On a glove box with a sloping lid, the upright front meets the slope at a blunt edge. At each end of that edge, one piece must join three aluminium tubes.

- Datum: the outer bend line, and the outer end face of the box. The outer faces of front and slope meet at 140°.
- Front post and slope bar: tubes 20 mm square with 1.5 mm walls, each starting 33 mm from the bend line.
- Cross rail: starts 20 mm in from the end face. It is a bent tube 20 mm deep, with two 33 mm faces and 1.5 mm walls.
- End pane: 5 mm thick, centred 5 mm in from the end face. The tubes back it on the outside with lips 1.5 mm thick and 12 mm deep, which stop where the tubes stop. The backing must continue round the bend.
- Opening the lid can pull 120 N off the rail, so 60 N here.
- Gas-tight at 1 mbar, -20 to +70 °C.
- 200 a year.

Two hundred a year do not pay for a mould, so the corner is printed in glass-filled nylon powder.

The block follows the 140° bend with two 33 mm faces, flush with the tubes. Three 22 mm legs enter the tubes with 0.15 mm a side for epoxy, which also seals the joint. The leg into the cross rail keeps the rail's bent outline, so it cannot turn.

That leg is hollow right into the block, and the other two are open channels. Loose powder can therefore be emptied from every cavity. Walls of about 1.5 mm or more remain in the legs.

The inside of the bend lies only 20 / tan 70° = 7.3 mm along each face, but the tubes and their lips start at 33 mm. Without more, the pane's outer backing would be missing for 26 mm on each side. A flat web 1.65 mm thick fills this gap and reaches 12 mm in from the frame, as the lips do. The pane's edge stands 4 mm clear of the frame, so the web covers 8 mm of the pane. The epoxy round the legs does not reach the butts between web and lips, so these must be closed with neutral silicone to be gas-tight.

The model, in CadQuery:

```python
"""Knee corner."""

from math import cos, radians, sin, tan
import cadquery as cq

SLOPE = 50
CORE = 20
LIP = 12
EDGE_R = 1.5
WALL = 1.5
KNEE = (90 + SLOPE, 33)
LEG = 22
BOND_LINE = 0.15
LEG_WALL = 2.5
DRAFT = 0.6

angle, arm = KNEE
half = radians(angle / 2)
bisector = cq.Vector(sin(half), -cos(half), 0)
inset = WALL + BOND_LINE


def kite(inset=0):
    """The bent outline of the cross rail, or one inset within it."""
    end, low, high = arm - inset, inset, CORE - inset
    a = radians(angle)
    far_side = [(end * cos(a) + y * sin(a), end * sin(a) - y * cos(a)) for y in (high, low)]
    return [
        (low / tan(half), low),
        (end, low),
        (end, high),
        (high / tan(half), high),
        *far_side,
    ]


# channel leg
width = CORE - 2 * inset
tip = arm + LEG
leg = (
    cq.Workplane("XY", origin=(0, CORE / 2, inset))
    .polyline([
        (arm - 1, -width / 2),
        (tip - 1, -width / 2),
        (tip, -width / 2 + 1),
        (tip, width / 2 - 1),
        (tip - 1, width / 2),
        (arm - 1, width / 2),
    ])
    .close()
    .extrude(CORE - 2 * inset, taper=DRAFT)
)
depth = CORE - WALL - LEG_WALL
draw_in = 2 * depth * tan(radians(DRAFT))
pocket_length = LEG - LEG_WALL
pocket_width = CORE - 2 * WALL - 2 * LEG_WALL
pocket = (
    cq.Workplane("XY", origin=(arm + pocket_length / 2, CORE / 2, WALL + LEG_WALL))
    .rect(pocket_length - draw_in, pocket_width - draw_in)
    .workplane(offset=depth)
    .rect(pocket_length, pocket_width)
    .loft(ruled=True)
)
leg = leg.cut(pocket)

# a web carries the outer lip round the bend
web = (
    cq.Workplane("XY")
    .polyline([
        ((CORE - 1) / tan(half), CORE - 1),
        (arm, CORE - 1),
        (arm, CORE + LIP),
        ((CORE + LIP) / tan(half), CORE + LIP),
    ])
    .close()
    .extrude(inset)
)
legs = leg.union(web).mirror(bisector, union=True)

# corner block, its heel rounded by EDGE_R
setback = EDGE_R / tan(half)
crown = EDGE_R / sin(half) - EDGE_R
profile = cq.Workplane("XY").moveTo(setback, 0)
for x, y in kite()[1:]:
    profile = profile.lineTo(x, y)
block = (
    profile.lineTo(setback * cos(2 * half), setback * sin(2 * half))
    .threePointArc((crown * cos(half), crown * sin(half)), (setback, 0))
    .close()
    .extrude(CORE, taper=DRAFT)
)
neck = cq.Workplane("XY", origin=(0, 0, CORE)).polyline(kite(inset)).close().extrude(3)
plug = (
    cq.Workplane("XY", origin=(0, 0, CORE + 3))
    .polyline(kite(inset))
    .close()
    .extrude(LEG - 3, taper=DRAFT)
)
cavity = (
    cq.Workplane("XY", origin=(0, 0, 3))
    .polyline(kite(WALL + LEG_WALL - 0.2))
    .close()
    .workplane(offset=CORE + LEG - 3)
    .polyline(kite(WALL + LEG_WALL - 0.7))
    .close()
    .loft(ruled=True)
)
block = block.union(neck).union(plug).cut(cavity)

result = legs.union(block)
```
